Where a post meets the underside of a crossbeam, the inner corner needs stiffening. Both members are slotted aluminium profile with faces 20 mm wide and a 6 mm slot down the middle of each. The slots are 6 mm deep. The nuts in them are M4, with thread from 0.5 to 5.2 mm below the face, and the fitter has M4 screws 8 mm long.

The two faces meet at 90 degrees. A jam in the machine tries to open or close the corner with up to 2.2 N m. The piece must not stick out past the profile's sides, because a carriage runs close by, and a hex key must reach both screws. Forty a year, indoors, in view of the operator.

An 8 mm screw that must fill a nut ending 5.2 mm down, without touching a slot floor at 6, wants 3 mm of metal under its head. That fixes both legs at 3 mm, and the screw tip stops 5 mm down.

Legs that thin would flex, so a 2.5 mm rib closes each side and turns the angle into a small open box. Legs are 20 mm long, with the screws 12 mm from the corner and 8 mm from the leg's end. A closing corner tips each leg about that end: 2.2 N m over 8 mm is 275 N per screw. The width is 18 mm, 1 mm inside the profile on each side. The 13 mm between the ribs leaves room for a 7 mm head and its key.

At forty a year it is milled from 6061 plate in four set-ups. The pockets have 3.5 mm corner radii. A 3 mm cross hole goes through both ribs. The finish is black anodise.

CAD program (FreeCAD, mm):

```python
"""Gusset, drawn upside down: its origin is the corner where post and beam meet, x runs along the beam's underside and z down the post."""

import FreeCAD as App
import Part
from FreeCAD import Vector

RIGHT = Vector(1, 0, 0)
FRONT = Vector(0, -1, 0)
UP = Vector(0, 0, 1)
CLEARANCE = {4: 4.5}

CLAMP_T = 3  # thickness under an 8 mm screw that goes into a slot nut

# A ribbed corner bracket: its legs along x and z, and the screw on each.
x = 20
z = 20
width = 18
wall = CLAMP_T
rib = 2.5
tip = 4.5
screw_x = 12
screw_z = 12

POCKET_R = 3.5


def drill(piece, at, way, d, depth):
    """Cuts a hole in the piece, from its mouth against the way that its face looks."""
    return piece.cut(Part.makeCylinder(d / 2, depth, at, way * -1))


def outline(points):
    """A closed face through points in x and z, on the bracket's front."""
    corners = [Vector(px, -width / 2, pz) for px, pz in points]
    return Part.Face(Part.makePolygon(corners + corners[:1]))


def corner_pocket():
    """The pocket over the leg along x; it runs out past the leg's end."""
    half, end = width / 2 - rib, max(x, z) + 2 * POCKET_R
    pocket = Part.makeBox(end - wall, 2 * half, 2 * z, Vector(wall, -half, wall))
    corners = [
        e for e in pocket.Edges
        if abs(e.CenterOfMass.x - wall) < 1e-6 and abs(abs(e.CenterOfMass.y) - half) < 1e-6
    ]
    pocket = pocket.makeFillet(POCKET_R, corners)
    below_mitre = outline([(0, 0), (2 * end, 0), (2 * end, 2 * end)]).extrude(Vector(0, width, 0))
    return pocket.common(below_mitre)


bracket = outline([(0, 0), (x, 0), (x, tip), (tip, z), (0, z)]).extrude(Vector(0, width, 0))

# the pockets over the two legs meet in a mitre
pocket = corner_pocket()
pocket = pocket.fuse(pocket.mirror(Vector(0, 0, 0), Vector(1, 0, -1))).removeSplitter()
bracket = bracket.cut(pocket)

bracket = drill(bracket, Vector(screw_x, 0, wall), UP, CLEARANCE[4], wall)
bracket = drill(bracket, Vector(wall, 0, screw_z), RIGHT, CLEARANCE[4], wall)
bracket = drill(bracket, Vector(6.5, -width / 2, 6.5), FRONT, 3, width)

result = bracket.removeSplitter()
Part.show(result)
```
